- Closes the top of a pipetting robot's moving head, where a small motor and its leads stand up through the cover.
- The cover is 1.5 mm aluminium sheet with a round hole of 80 mm in its flat top. That face and the hole's centre are the datum.
- The motor is 28 mm square with bevelled corners. Its axis is 17.5 mm to the left and 8 mm forward of the centre, and it rises 18.4 mm above the face. Leads loop beside it.
- The case's ceiling is 58 mm above the face when the head is at its top.
- No load but a knock by hand; no sharp edges outside.
- Its colour must match the cover's.
- One per robot, 250 a year.

A round cup of thin sheet is a natural spinning: one former makes all 250 a year, and there is no seam. I use 5052 aluminium, which forms well and welds to the aluminium cover. The two are then powder coated as one piece, with no screws showing.

The cap is 84 mm across and 1.21 mm thick, so its wall stands on the cover just outside the 80 mm hole. The ledge left inside is only 0.8 mm wide, too narrow for a weld. The weld therefore runs round the outside, where the cover's top stays flat for about 3 mm at the least, and is dressed smooth before coating. Inside it is 81.6 mm wide. The motor's farthest corner lies 37 mm from the centre, which leaves 3.8 mm to the wall.

At 30 mm high it has 10 mm of room above the motor for the leads, and passes 28 mm under the ceiling. The top edge is rounded by 4 mm inside and 5.2 mm outside: the sheet flows round it without thinning sharply, and a hand meets no edge.

CAD program (FreeCAD, mm):

```python
"""Head cap."""

import FreeCAD as App
import Part
from FreeCAD import Vector

GA18 = 1.21
HEAD_CAP_D = 84
HEAD_CAP_H = 30


def turned(d, h, r):
    """A cylinder about the z axis with its top edge rounded."""
    body = Part.makeCylinder(d / 2, h)
    top = [e for e in body.Edges if e.CenterOfMass.z > h - 0.01]
    return body.makeFillet(r, top)


cap = turned(HEAD_CAP_D, HEAD_CAP_H, 4 + GA18)
cap = cap.cut(turned(HEAD_CAP_D - 2 * GA18, HEAD_CAP_H - GA18, 4))

result = cap
Part.show(result)
```
